One of two uprights in a robot arm's turret; it holds two geared motors and one shoulder pivot. Origin: shoulder axis at the turret's mid-plane; x forward, y outward, z up.
- Floor: z −96; M3 threads at (x, y) = (±38, 44), (0, 60).
- Shell radius inside 57.5; round the foot a collar, inside radius 70.5, screwed on at ±25° from y, z −88.
- Motors: 42.3 square, 60 long, of which 27 is a gearhead of diameter 36; pilot 22, M3 on 28, 90 °C; axes at (x, z) = (0, 0) and (21.5, −42.9). The opposite upright, from y −30.5, holds a third at (−21.5, −42.9).
- Pivot flange: seat y 51, screws (±10.5, −14.5), and (0, −14) into the axial motor; 200 N at y 58.
- Axial motor: 18 mm pulley, fitted beforehand; belt back 8 from the axis, arm swinging ±90°.
- Arm's stop rib: radius 45 outward, inner end y 38, met at 240° from x.
- Fan bridge: (±19, 31). Optical switch: centre (25.4, −15.9), seat y 34.5, two M3 screws 17 apart, square to the radius.
- 20 yearly.

Motors at 90 °C rule out PETG, so this is sintered PA12, which also allows ribs on both faces without tooling.

The motor plate is 4 mm thick, from y 30.5 to 34.5, which leaves 61 mm between the uprights for 60 mm motors. Alone it would bend under the pivot's 200 N. Ribs 4.5 thick and 16 deep run up both edges inside, and a saddle on a third rib surrounds the lower gearhead. A 6 mm foot with two gussets joins it to the floor.

Each motor centres in a 22.2 mm recess. The hole behind is 19 mm, so the axial motor goes in with its 18 mm pulley fitted.

The pivot's pedestal reaches out to y 51 but ends 9.5 mm below the axis: the belt's back, 8 mm from it, clears when the arm lies level. Round the pulley the pedestal is cut to radius 12, so the belt can be slipped over the rim. A solid post from radius 40 to 52 meets the arm's stop rib.

The part in build123d (millimetres):

```python
"""Belt cheek, the upright on the belt's side. Here z is counted from the bench, so the shoulder axis lies at z = 202."""

import math
from functools import cache
from typing import NamedTuple
from build123d import *

class Belt(NamedTuple):
    """A toothed belt; back, land and tooth are heights, the first two counted from the cords."""

    pitch: float
    width: float
    back: float
    land: float
    tooth: float


class Pulley(NamedTuple):
    """A bought pulley with two rims and two set screws in its hub."""

    belt: Belt
    teeth: int
    bore: float
    d: float
    hub: float
    face: float


class Pinion(NamedTuple):
    """A bought steel pinion with plain teeth, no profile shift, and a hub that is tapped for set screws."""

    module: float
    teeth: int
    bore: float
    flat: float
    hub_r: float
    face: float
    thread: int
    screw_az: tuple


SHOULDER_Z = 202
WALL = 4.5
PLAY = 0.2  # a side, where one print slips into another
LEAD_IN = 0.5
NEMA = 42.3
NEMA_PILOT = 22
NEMA_BOSS = 2
GEARHEAD_D = 36
GEARHEAD_HOLES = 28
OUTPUT_D = 8
OUTPUT_FLAT = 3
SENSOR_FOOT = 2
SENSOR_HOLES = 17
GT3 = Belt(3, 9, 0.89, 0.38, 1.14)
ELBOW_PULLEY = Pulley(GT3, 15, OUTPUT_D, 18, 6, 10)
SET_SCREW_AZ = (0, 90)
SHOULDER_PINION = Pinion(1.5, 13, OUTPUT_D, OUTPUT_FLAT, 8, 11, 4, SET_SCREW_AZ)
DRUM_R = 75
HUB_BORE = 20
FLOOR_Z = 100
COLLAR_Z = 106
COLLAR_TOP = 136
COLLAR_SCREW_AZ = 25
COLLAR_SCREW_Z = 114
TURRET_FLAT = 34.5
CHEEK_Y, CHEEK_R, CHEEK_FOOT, CHEEK_BOLTS = 30.5, 45.5, 6, [(-38, 44), (0, 60), (38, 44)]
RIB_T, RIB_Y, SPINE_X, SPINE_Y, SPINE_Z = 4.5, 14.5, (-10, 3.5), 39.5, 152.5
J2_RING = 77
J2_CENTRES, J2_MOTOR_X = SHOULDER_PINION.module * (J2_RING - SHOULDER_PINION.teeth) / 2, 21.5
J2_MOTOR_Z = SHOULDER_Z - math.sqrt(J2_CENTRES**2 - J2_MOTOR_X**2)
POST_R = (40, 52)
POST_Y = 50
POST_FACE = 240
POST_ARC = 20
TRUNNION_Y = 51
TRUNNION_R = 22
TRUNNION_T = 3
PEDESTAL_DROP = 9.5
HORN = (10.5, -14.5)
TRUNNION_HOLES = [(-HORN[0], HORN[1]), HORN, (0, -GEARHEAD_HOLES / 2)]  # the third serves on the belt side
BELT_PASS = 3  # between the pedestal and the rim of the elbow motor's pulley; the belt is 2.4 thick
FAN_BRIDGE_Z = 236
FAN_BRIDGE_X = 23
FAN_LEG = 8
SENSOR_LEAD_HOLE = (39, 194)
VANE_R = 30
J2_SENSOR_ANGLE = 122
X, Y, Z = Vector(1, 0, 0), Vector(0, 1, 0), Vector(0, 0, 1)
BOTH = (1, -1)
ADD, CUT, KEEP = Mode.ADD, Mode.SUBTRACT, Mode.INTERSECT


def sin(degrees):
    return math.sin(math.radians(degrees))


def cos(degrees):
    return math.cos(math.radians(degrees))


def polar(r, az):
    return r * cos(az), r * sin(az)


def at(point, way=Z, x=None):
    """A place whose z points along way."""
    return Plane(Vector(point), x or (Y if abs(Vector(way).X) > 0.99 else X), way).location


def radial(az, r, z, sideways=0):
    """A place on a drum, looking outward, with its y upward."""
    return Rot(0, 0, az) * at((r, sideways, z), X)


def sensor_places(place):
    return [place * Pos(0, s * SENSOR_HOLES / 2, SENSOR_FOOT) for s in BOTH]


def gearhead_places(motor, turns=(0, 90, 180, 270)):
    return [motor * Pos(*polar(GEARHEAD_HOLES / 2, a), TURRET_FLAT - CHEEK_Y) for a in turns]


HALF_TURN = {1: Location(), -1: Rot(0, 0, 180)}
SHOULDER_MOTORS = {s: HALF_TURN[s] * at((J2_MOTOR_X, CHEEK_Y, J2_MOTOR_Z), Y, -X) for s in BOTH}
ELBOW_MOTOR = at((0, CHEEK_Y, SHOULDER_Z), Y, Z)
SHOULDER_SENSOR = Pos(0, 0, SHOULDER_Z) * Rot(0, J2_SENSOR_ANGLE, 0) * at((0, TURRET_FLAT, VANE_R), Y, Z)
HEAD_D = {2: 3.8, 3: 5.5, 4: 7}
HEAD_H = 3
FLAT_HEAD_D = 6.7
SHORT, LONG = 4, 5.7  # heat-set inserts


class Fixing(NamedTuple):
    """Screws of one size. Each place is the seat of a head; grip is the way from there to the insert or nut."""

    places: list
    length: float
    grip: float
    insert: float = 0
    sink: float = 0
    head: str = "Screw"
    nut: bool = False
    d: int = 3
    washer: bool = False


SUNK = HEAD_H + 0.2
CHEEK_SCREWS = Fixing([Pos(x, y, COLLAR_Z + CHEEK_FOOT) for x, y in CHEEK_BOLTS], 12, COLLAR_Z + CHEEK_FOOT - FLOOR_Z - SHORT)
SHOULDER_MOTOR_SCREWS = Fixing(gearhead_places(SHOULDER_MOTORS[1]), 8, TURRET_FLAT - CHEEK_Y, head="Countersunk screw")
ELBOW_MOTOR_SCREWS = Fixing(gearhead_places(ELBOW_MOTOR, (0, 90, 270)), 8, TURRET_FLAT - CHEEK_Y, head="Countersunk screw")
TRUNNION_PLACES = [at((x, TRUNNION_Y + TRUNNION_T, SHOULDER_Z + z), Y) for x, z in TRUNNION_HOLES]
TRUNNION_SCREWS = Fixing(TRUNNION_PLACES[:2], 8, TRUNNION_T, LONG, head="Countersunk screw")
THROUGH_SCREW = Fixing(TRUNNION_PLACES[2:], 30, TRUNNION_Y + TRUNNION_T - CHEEK_Y, head="Countersunk screw")  # into the gearhead
FAN_BRIDGE_SCREWS = Fixing([at((s * (FAN_BRIDGE_X - FAN_LEG / 2), TURRET_FLAT, FAN_BRIDGE_Z - 3), Y) for s in BOTH], 8, TURRET_FLAT - CHEEK_Y, SHORT, head="Countersunk screw")
COLLAR_SCREWS = Fixing([radial(90 + s * COLLAR_SCREW_AZ, DRUM_R - HEAD_H, COLLAR_SCREW_Z) for s in BOTH], 8, WALL - HEAD_H + PLAY, LONG, SUNK)
SHOULDER_SENSOR_SCREWS = Fixing(sensor_places(SHOULDER_SENSOR), 6, SENSOR_FOOT, SHORT)


def block(x, y, z, mode=ADD, places=(Location(),)):
    """A box between pairs of coordinates."""
    with Locations(*[p * Pos(sum(x) / 2, sum(y) / 2, sum(z) / 2) for p in places]):
        Box(abs(x[1] - x[0]), abs(y[1] - y[0]), abs(z[1] - z[0]), mode=mode)


def disc(r, z0, z1, mode=ADD, places=(Location(),)):
    """A cylinder along the z of each place."""
    with Locations(*[p * Pos(0, 0, (z0 + z1) / 2) for p in places]):
        Cylinder(r, abs(z1 - z0), mode=mode)


def disc_y(r, y0, y1, mode=ADD, centres=((0, 0),)):
    """A cylinder along y through each (x, z)."""
    disc(r, y0, y1, mode, [at((x, 0, z), Y) for x, z in centres])


def plate_y(sketch, y0, y1, mode=ADD):
    """A sketch in (x, z), extruded from y0 to y1."""
    extrude(Plane.XZ.offset(-min(y0, y1)) * sketch, amount=abs(y1 - y0), dir=Y, mode=mode)


def turned(*profile, mode=ADD, place=Location()):
    """A profile of (r, z), revolved about the z of the place."""
    face = Face(Wire.make_polygon([(r, 0, z) for r, z in profile]))
    add(place * Solid.revolve(face, 360, Axis.Z), mode=mode)


def seat(d, mouth, floor, place=Location()):
    """A bore with a lead-in at its mouth."""
    lead = math.copysign(LEAD_IN, floor - mouth)
    turned((0, mouth), (d / 2 + LEAD_IN, mouth), (d / 2, mouth + lead), (d / 2, floor), (0, floor), mode=CUT, place=place)


def screw_holes(*fixings):
    """Clearance holes, with their counterbores or countersinks."""
    for f in fixings:
        disc(f.d / 2 + PLAY, -f.grip, 0, CUT, f.places)
        if f.sink:
            disc(HEAD_D[f.d] / 2 + 0.3, 0, f.sink, CUT, f.places)
        if f.head == "Countersunk screw":
            with Locations(*f.places):
                Cone(0, FLAT_HEAD_D / 2, FLAT_HEAD_D / 2, align=(Align.CENTER, Align.CENTER, Align.MAX), mode=CUT)


def insert_holes(*fixings, proud=0):
    """Holes for heat-set inserts, deep enough for the screws' tips."""
    for f in fixings:
        disc((f.d + 1) / 2, -max(f.length, f.grip + f.insert) - 1, proud - f.grip, CUT, f.places)


def sector(r0, r1, middle, arc):
    with BuildSketch() as ring:
        with BuildLine():
            inner, outer = (CenterArc((0, 0), r, middle - arc / 2, arc) for r in (r0, r1))
            Line(inner @ 0, outer @ 0)
            Line(inner @ 1, outer @ 1)
        make_face()
    return ring.sketch


def gearhead_seat(motor):
    """A recess for the pilot, and a hole that the pulley passes."""
    seat(NEMA_PILOT + PLAY, 0, NEMA_BOSS + PLAY, motor)
    disc(ELBOW_PULLEY.d / 2 + LEAD_IN, 0, TURRET_FLAT - CHEEK_Y, CUT, [motor])


@cache
def cheek():
    """What both cheeks share, drawn on the +y side: a ribbed motor plate with a foot, lugs for the collar, a pedestal for the trunnion and a post that stops the arm one way."""
    inner, foot_top = DRUM_R - WALL - PLAY, COLLAR_Z + CHEEK_FOOT
    edge, half = J2_MOTOR_X + NEMA / 2 + LEAD_IN, NEMA / 2 + LEAD_IN
    with BuildPart() as part:
        block((-CHEEK_R, CHEEK_R), (CHEEK_Y, DRUM_R), (COLLAR_Z, foot_top))
        block((-5, 5), (COLLAR_Z - COLLAR_SCREW_Z, 5), (-12, 0), places=COLLAR_SCREWS.places)
        disc(inner, COLLAR_Z, COLLAR_TOP, KEEP)
        block((-CHEEK_R, CHEEK_R), (CHEEK_Y, TURRET_FLAT), (COLLAR_Z, SHOULDER_Z))
        disc_y(CHEEK_R, CHEEK_Y, TURRET_FLAT, centres=[(0, SHOULDER_Z)])
        with BuildSketch(*[Plane.YZ.offset(s * 12) for s in BOTH]):  # gussets
            Polygon((TURRET_FLAT, foot_top), (inner - 6, foot_top), (TURRET_FLAT, COLLAR_TOP), align=None)
        extrude(amount=2, both=True)
        with BuildSketch() as ribs:  # inside: one along each edge, and a saddle round the gearhead that stands on a third
            with Locations(*[(s * (edge + RIB_T / 2), (COLLAR_Z + SHOULDER_Z) / 2) for s in BOTH]):
                Rectangle(RIB_T, SHOULDER_Z - COLLAR_Z)
            with Locations((PLAY, SHOULDER_Z - half)):
                Rectangle(edge, 2 * half, align=(Align.MIN, Align.MAX))
            with Locations((J2_MOTOR_X, J2_MOTOR_Z)):
                Circle(GEARHEAD_D / 2 + LEAD_IN, mode=CUT)
        plate_y(ribs.sketch, RIB_Y, CHEEK_Y)
        with BuildSketch(Plane.YZ.offset(PLAY)) as leg:
            Polygon((CHEEK_Y, COLLAR_Z), (CHEEK_Y, J2_MOTOR_Z - NEMA / 2), (RIB_Y, J2_MOTOR_Z - NEMA / 2), (HUB_BORE + 2, COLLAR_Z), align=None)
        extrude(leg.sketch, amount=RIB_T, dir=X)
        block(SPINE_X, (TURRET_FLAT, SPINE_Y), (SPINE_Z, SHOULDER_Z - PEDESTAL_DROP))
        with BuildSketch() as pedestal:
            with Locations((0, SHOULDER_Z)):
                Circle(TRUNNION_R)
            with Locations((0, SHOULDER_Z - PEDESTAL_DROP)):
                Rectangle(2 * TRUNNION_R, 2 * TRUNNION_R, align=(Align.CENTER, Align.MIN), mode=CUT)
            fillet(pedestal.vertices(), 1.5)
        plate_y(pedestal.sketch, TURRET_FLAT, TRUNNION_Y)
        plate_y(Pos(0, SHOULDER_Z) * sector(*POST_R, POST_FACE + POST_ARC / 2, POST_ARC), TURRET_FLAT, POST_Y)
        gearhead_seat(SHOULDER_MOTORS[1])
        screw_holes(CHEEK_SCREWS, SHOULDER_MOTOR_SCREWS, FAN_BRIDGE_SCREWS)
        insert_holes(COLLAR_SCREWS, proud=1)
    return part.part


@cache
def make_belt_cheek():
    with BuildPart() as part:
        add(cheek())
        gearhead_seat(ELBOW_MOTOR)
        disc_y(ELBOW_PULLEY.d / 2 + BELT_PASS, SPINE_Y, TRUNNION_Y, CUT, [(0, SHOULDER_Z)])  # the belt's way over the pulley's rim
        block((-1.7, 1.7), (SPINE_Y, TRUNNION_Y), (SHOULDER_Z + TRUNNION_HOLES[2][1], SHOULDER_Z), CUT)
        disc_y(3.5, CHEEK_Y, TURRET_FLAT, CUT, [SENSOR_LEAD_HOLE])
        screw_holes(ELBOW_MOTOR_SCREWS, THROUGH_SCREW)
        insert_holes(TRUNNION_SCREWS, SHOULDER_SENSOR_SCREWS)
    return part.part


result = make_belt_cheek()
```
